- The turning shoulder of a small robot arm: it stands on the waist drive and carries the upper arm in a fork.
- Datum: centre of the waist drive's output face; x forward, y left, z up.
- Waist drive: 60 mm pilot, six M5 on 46 mm. The harness rises through its centre and leaves on the left.
- Dust ring at z = 18: 77 mm pilot, four M4 on 92 mm.
- Arm axis at x = 85, z = 147. The arm is 124 mm wide there.
- Seats of 56 mm open at y = ±72. Right: reducer with a 93 mm flange, six M5 on 82 mm. Left: bearing carrier, four M4 on 66 mm.
- Arm motor: 40 mm square, reaching 115 mm inwards from y = -72, 110 mm from the arm axis, 39° below level to the rear. It hangs on a plate with four M4, and slides 3 mm along the line to the arm axis to tighten its belt.
- Stop pins: 10 mm in the left side, 47 mm from the arm axis and 65° above forward, 2.7 kN; 12 mm pointing down, 60 mm behind the waist axis, 4.3 kN.
- Covers: one over each side, three M4 each; a 2 mm lid on top, four M4. Under the left cover, a cable tie and an earth wire, M4 each; in the left cheek's front edge, an M3 blanking screw.
- 1,200 a year, indoors.

The two seats must line up across the arm, so I make neck and fork one piece and bore both cheeks in one set-up. A sand casting in A356 gives the hollow neck for motor and harness without cutting it from a block.

The cheeks are 8 mm thick with their inner faces at ±64, which leaves 2 mm beside the arm. The right one thickens to a 9 mm pad under the reducer. The neck has 4 mm walls, and its floor on the waist drive is 7 mm under the screws.

The arm's stop pin would have only 8 mm of cheek to sit in. A 17 mm boss, 12 mm high, gives it 20 mm, so 2.7 kN presses with 13.5 MPa on average. The waist's pin sits 17.5 mm deep in a lug at the back of the neck, at 20.5 MPa on average. But both pins are pushed outside their seats, 4 mm from the cheek and 8 mm below the lug, so the mouths of their holes take about 70 and 138 MPa. A356 bears that in T6, which yields at about 165 MPa, but not as cast, at about half of that: the casting must be ordered heat-treated to T6.

An opening in the top, 78 × 88 mm, gives access to the inside.

The part in CadQuery (millimetres):

```python
"""Shoulder. The origin is on the waist axis, 158 mm below the waist drive's output face, so z = 158 here is the brief's z = 0."""

import math
import cadquery as cq

X, Y, Z = cq.Vector(1, 0, 0), cq.Vector(0, 1, 0), cq.Vector(0, 0, 1)
J2_AHEAD, J2_HEIGHT = 85, 305
DRAFT, STOCK, INNER_STOCK, WALL, LEAD_IN = 1.2, 2, 1.5, 4, 0.5
SEAT_PRESS = 0.02
PITCH = {3: 0.5, 4: 0.7}
WASHER = (5.3, 10, 1)


def ring(pcd, count, start=0):
    """Points evenly round a pitch circle."""
    turns = [math.radians(start + 360 * k / count) for k in range(count)]
    return [(pcd / 2 * math.cos(a), pcd / 2 * math.sin(a)) for a in turns]


def oblong(x0, x1, y0, y1, r):
    """The corner circles of a rounded rectangle."""
    return [(x1 - r, y0 + r, r), (x1 - r, y1 - r, r), (x0 + r, y1 - r, r), (x0 + r, y0 + r, r)]


def toward(centre, distance, angle):
    return centre[0] + distance * math.cos(math.radians(angle)), centre[1] + distance * math.sin(math.radians(angle))


def frame(origin, z, x=None):
    return cq.Plane(origin, x or (Y if abs(z.x) > 0.9 else X), z)


def spots(place, points, z=0):
    return [place.toWorldCoords((x, y, z)) for x, y in points]


REDUCERS = {
    1: {"out": 60, "out_holes": ring(46, 6, 30)},
    2: {"flange": 93, "holes": ring(82, 6)},
}
FORK_BORE = 56
FORK_PAD = 9
TRUNNION_HOLES = ring(66, 4, 45)
STOP_PIN = (10, 26)
STOP_AT = (47, 65)
STOP_BOSS_D, STOP_BOSS_H = 17, 12  # a boss under the cover deepens the pin's seat
J1_OUT = frame((0, 0, 158), Z)
DOG_R = 60
STRIKER = (12, 30)
STRIKER_IN = 17.5
RING_R = 75
RING_TOP = 176
RING_HOLES = ring(92, 4, 45)
RING_SEAT, WAIST_WAY, WAIST_T, LID_FACE_HALF = 77, 30, 7, 63.4
CHEEK_IN, CHEEK_OUT, NECK_HALF, NECK_FOOT, SHOULDER_TOP = 64, 72, 65, 190, 266
NECK_FRONT, NECK_BACK, NECK_BROW = 60, -68, 238  # the front is upright as far as the brow, under the drum
J2_AT, DRUM_R, RAKE = (J2_AHEAD, J2_HEIGHT), 59, 39  # the cheeks rise forward at the rake
LOBE_AT, LOBE_R = toward(J2_AT, 101, 180 + RAKE), 50
SHOULDER_SIDE = [(*J2_AT, DRUM_R), (1, 317, -25), (*LOBE_AT, LOBE_R), (80, 220, -25)]
SHOULDER_SCREWS = [toward(J2_AT, DRUM_R - 6, a) for a in (133, -46)] + [toward(LOBE_AT, LOBE_R - 6, 165)]
NECK = [(NECK_FRONT - 4, NECK_FOOT + 4, 4), (NECK_FRONT - 4, NECK_BROW, 4), (29, SHOULDER_TOP - 2, 4), (NECK_BACK + 4, SHOULDER_TOP - 2, 4),
        (NECK_BACK + 4, NECK_FOOT + 4, 4)]
NECK_ROOM = [(NECK_FRONT - 10, NECK_FOOT + 10, 6), (NECK_FRONT - 10, NECK_BROW - 3, 6), (29, SHOULDER_TOP - 12, 6),
             (NECK_BACK + 10, SHOULDER_TOP - 12, 6), (NECK_BACK + 10, NECK_FOOT + 10, 6)]
STRIKER_LUG, STRIKER_LUG_HALF = oblong(-DOG_R - 12, 12 - DOG_R, RING_TOP - STOCK, RING_TOP + 27, 4), 14
LID_OPENING = oblong(-52, 26.2, -44, 44, 8)
LID_SCREWS = [(x, y) for x in (-52, -14) for y in (-52, 52)]
J2_MOTOR_AT = toward(J2_AT, 110, 180 + RAKE)
RAKED = (math.cos(math.radians(RAKE)), 0, math.sin(math.radians(RAKE)))
J2_MOTOR = frame((J2_MOTOR_AT[0], -CHEEK_OUT, J2_MOTOR_AT[1]), -Y, RAKED)
J2_RIGHT, J2_LEFT = frame((J2_AHEAD, -CHEEK_OUT, J2_HEIGHT), -Y), frame((J2_AHEAD, CHEEK_OUT, J2_HEIGHT), Y, RAKED)
ARM_SLOTS, J2_TIE, J2_EARTH = [(0, 27), (0, -27), (36, 15), (36, -15)], (-54, 0), (-44, 24)
MOTOR_WINDOW = oblong(-22.5, 22.5, -21.3, 21.3, 6)
STOP_X, STOP_Z = toward(J2_AT, *STOP_AT)
STOP_TIP = (STOP_X, CHEEK_OUT + STOP_BOSS_H, STOP_Z)
# kind, d, depth, along, spots
SHOULDER_HOLES = {
    "pilot": ("seat", REDUCERS[1]["out"], 2, Z, spots(J1_OUT, [(0, 0)], -2)),
    "output": ("drill", 5.5, 11, Z, spots(J1_OUT, REDUCERS[1]["out_holes"])),
    "washers": ("room", WASHER[1] + 1, 0, -Z, spots(J1_OUT, REDUCERS[1]["out_holes"], WAIST_T)),
    "ring": ("tap", 4, 8, Z, [(x, y, RING_TOP) for x, y in RING_HOLES]),
    "striker": ("ream", STRIKER[0] - SEAT_PRESS, STRIKER_IN, Z, [(-DOG_R, 0, RING_TOP)]),
    "lid": ("tap", 4, 8, -Z, [(x, y, SHOULDER_TOP) for x, y in LID_SCREWS]),
    "right bore": ("seat", FORK_BORE, FORK_PAD + 3, Y, spots(J2_RIGHT, [(0, 0)])),
    "left bore": ("seat", FORK_BORE, FORK_PAD, -Y, spots(J2_LEFT, [(0, 0)])),
    "reducer": ("drill", 5.5, FORK_PAD + 3, Y, spots(J2_RIGHT, REDUCERS[2]["holes"])),
    "trunnion": ("tap", 4, 10, -Y, spots(J2_LEFT, TRUNNION_HOLES)),
    "motor": ("tap", 4, 13, Y, spots(J2_MOTOR, ARM_SLOTS)),
    "right cover": ("tap", 4, 10, Y, [(x, -CHEEK_OUT, z) for x, z in SHOULDER_SCREWS]),
    "left cover": ("tap", 4, 10, -Y, [(x, CHEEK_OUT, z) for x, z in SHOULDER_SCREWS]),
    "tie": ("tap", 4, 10, -Y, spots(J2_LEFT, [J2_TIE])),
    "earth": ("tap", 4, 10, -Y, spots(J2_LEFT, [J2_EARTH])),
    "stop": ("ream", STOP_PIN[0] - SEAT_PRESS, STOP_BOSS_H + 9, -Y, [STOP_TIP]),
    "plug": ("tap", 3, 7, -X, [(J2_AHEAD + DRUM_R + 0.2, (CHEEK_IN + CHEEK_OUT) / 2, J2_HEIGHT)]),
}


def tangents(circles, grow=0):
    """A taut line, anticlockwise round circles (x, y, r); r < 0 is a hollow. Gives start, middle and end of each arc."""
    pairs = zip(circles, circles[1:] + circles[:1])
    normals = [math.atan2(b[1] - a[1], b[0] - a[0]) - math.acos((a[2] - b[2]) / math.dist(a[:2], b[:2])) for a, b in pairs]
    arcs = []
    for k, (x, y, r) in enumerate(circles):
        sweep = (normals[k] - normals[k - 1]) % math.tau - (math.tau if r < 0 else 0)
        turns = [normals[k - 1] + sweep * part for part in (0, 0.5, 1)]
        arcs.append([(x + (r + grow) * math.cos(a), y + (r + grow) * math.sin(a)) for a in turns])
    return arcs


def outline(workplane, circles, grow=0):
    arcs = tangents(circles, grow)
    wire = workplane.moveTo(*arcs[-1][2])
    for start, middle, end in arcs:
        wire = wire.lineTo(*start).threePointArc(middle, end)
    return wire.close()


def slope(depth, angle=DRAFT):
    return depth * math.tan(math.radians(angle))


def slab(circles, half, grow=0, edge=0):
    """A side outline drawn out to y = +-half, with draft from the parting on y = 0."""
    side = outline(cq.Workplane("XZ"), circles, grow + slope(half)).extrude(half, taper=DRAFT)
    if edge:
        side = side.faces("<Y").edges().fillet(edge)
    return side.mirror("XZ", union=True)


def turned(profile):
    """A solid of revolution about z from its corners (diameter, z)."""
    return cq.Workplane("XZ").polyline([(d / 2, z) for d, z in profile]).close().revolve(360, (0, 0, 0), (0, 1, 0))


def block(x0, x1, y0, y1, z0, z1):
    return cq.Workplane("XY", origin=(x0, y0, z0)).box(x1 - x0, y1 - y0, z1 - z0, centered=False)


def rod(d, start, along, length):
    return cq.Workplane(frame(start, along)).circle(d / 2).extrude(length)


def drilled_depth(kind, d, depth):
    """How deep the drill's full diameter goes under a thread or a reamed hole."""
    if kind == "tap":
        return depth + 2 * PITCH[d]
    return depth + (1 if kind == "ream" else 0)


def drill_size(kind, d):
    if kind == "tap":
        return round(d - PITCH[d] + 0.01, 1)
    return round(d - 0.2, 1) if kind == "ream" else d


def machine(part, rows):
    """Cuts rows of holes into the part."""
    for kind, d, depth, along, places in rows:
        core, deep = drill_size(kind, d), drilled_depth(kind, d, depth)
        if kind == "seat":
            profile = [(d + 2 * LEAD_IN + 1.2, 0.6), (d, -LEAD_IN), (d, -deep), (0, -deep)]
        elif kind == "room":
            profile = [(d, STOCK + 1), (d, -deep), (0, -deep)]
        else:
            step = [(d, -depth), (core, -depth)] if core < d else []
            profile = [(d, 1), *step, (core, -deep), (0, -deep - slope(core / 2, 31))]
        cutter = turned([(0, profile[0][1]), *profile]).val()
        cutters = [cutter.moved(cq.Location(frame(at, -along))) for at in places]
        part = part.cut(cq.Compound.makeCompound(cutters))
    return part


def cheeks(circles, inner, outer):
    """The two sides of a fork."""
    side = outline(cq.Workplane("XZ", origin=(0, -inner, 0)), circles, slope(outer - inner))
    return side.extrude(outer + STOCK - inner, taper=DRAFT).mirror("XZ", union=True)


def shoulder_skin():
    foot = J1_OUT.origin.z - 2 - STOCK
    return (
        slab(NECK, NECK_HALF, edge=2.5)
        .union(cheeks(SHOULDER_SIDE, CHEEK_IN, CHEEK_OUT))
        .union(slab(STRIKER_LUG, STRIKER_LUG_HALF, edge=2))
        .union(rod(REDUCERS[2]["flange"], J2_RIGHT.origin, Y, FORK_PAD + STOCK))
        .union(turned([(0, foot), (70, foot), (74, RING_TOP - STOCK), (102, RING_TOP - STOCK), (104, NECK_FOOT + 2), (0, NECK_FOOT + 2)]))
    )


def shoulder_casting():
    floor = J1_OUT.origin.z + WAIST_T + INNER_STOCK
    return (
        shoulder_skin()
        .cut(slab(NECK_ROOM, NECK_HALF - WALL, edge=4).cut(slab(STRIKER_LUG, STRIKER_LUG_HALF, -0.5, 2)))
        .cut(slab(NECK_ROOM, NECK_HALF, -3).intersect(rod(2 * (LOBE_R - 9), (LOBE_AT[0], -CHEEK_OUT, LOBE_AT[1]), Y, 2 * CHEEK_OUT)))
        .cut(turned([(0, floor - 15), (WAIST_WAY, floor - 15), (WAIST_WAY, floor), (60, floor), (66, RING_TOP + 4), (84, NECK_FOOT + 6), (0, NECK_FOOT + 6)]))
        .cut(outline(cq.Workplane("XY", origin=(0, 0, SHOULDER_TOP - 12)), LID_OPENING).extrude(20))
        .cut(rod(FORK_BORE - 2 * STOCK, J2_RIGHT.origin - Y * 5, Y, 160))
        .cut(outline(cq.Workplane(J2_MOTOR).workplane(offset=-15), MOTOR_WINDOW).extrude(20))
        .cut(rod(22, J2_MOTOR.toWorldCoords((11, 10, -10)), Y, 22))  # relief in the roof for the motor's corner
        .cut(rod(50, (5, NECK_HALF - 10, 230), Y, 25))  # harness window
    )


boss = rod(STOP_BOSS_D, STOP_TIP, -Y, STOP_BOSS_H)
part = (
    shoulder_casting()
    .intersect(block(-100, 200, -CHEEK_OUT, CHEEK_OUT, J1_OUT.origin.z - 2, 400))
    .union(boss)
    .cut(turned([(RING_SEAT, RING_TOP), (2 * RING_R, RING_TOP), (2 * RING_R, RING_TOP - 10), (RING_SEAT, RING_TOP - 10)]))
    .cut(block(-70, 45, -LID_FACE_HALF, LID_FACE_HALF, SHOULDER_TOP, SHOULDER_TOP + 10))
    .cut(rod(REDUCERS[2]["flange"] + 2, J2_RIGHT.origin + Y * FORK_PAD, Y, 5))
)

result = machine(part, SHOULDER_HOLES.values())
```
